- Seals the small cleaning hatch of a boiler's condensate sump. A fitter opens it at the yearly service.
- Hatch, seen from the front with its centre as datum: an opening 39 × 21 mm with round ends, in a rim 2.5 mm wide. Screw bosses 7.6 mm across stand at 25.5 mm to each side.
- Cover: a flat plastic face 65 × 28 mm with 9 mm corners. Round stops, 7 mm across and 2 mm high, surround its two screws and set the gap.
- Both parts are polypropylene and creep under steady force when warm.
- Flue gas at up to about 116 °C by estimate, acid condensate, slight pressure.
- 100,000 a year.

Warm polypropylene can't hold a hard gasket tight, so this one must seal with little force. Closed-cell silicone foam does that and stands the heat and the acid.

It is 3 mm thick. The cover's stops leave 2 mm, so it is squeezed by a third however hard the screws are turned.

The outline is that of the cover, 65 × 28 mm with 9 mm corners, which makes it easy to place. The opening is 38 × 21 mm. Above and below, the foam is 3.5 mm wide and covers the whole 2.5 mm rim. At the ends it reaches 0.5 mm into the hatch, which keeps 2.9 mm of foam between the opening and each screw hole.

Those holes are 7.2 mm, just over the 7 mm stops, so the stops also locate the gasket. A steel-rule die cuts it from sheet in one stroke.

The part in OpenSCAD (millimetres):

```openscad
// Cover gasket.

$fn = 96;

SUMP_T = 2.5;
SPONGE = 3;
HATCH = [44, 26];
HATCH_SCREWS = [-25.5, 25.5];
COVER = [65, 28];

corner_r = 9;
screw_hole_d = 7.2;

module rounded_rect(size, r) {
    offset(r = r)
        square([size[0] - 2 * r, size[1] - 2 * r], center = true);
}

module slot(length, d) {
    hull()
        for (side = [-1, 1])
            translate([side * (length - d) / 2, 0])
                circle(d = d);
}

linear_extrude(height = SPONGE)
    difference() {
        rounded_rect(COVER, corner_r);

        slot(HATCH[0] - 2 * SUMP_T - 1, HATCH[1] - 2 * SUMP_T);

        for (x = HATCH_SCREWS)
            translate([x, 0])
                circle(d = screw_hole_d);
    }
```
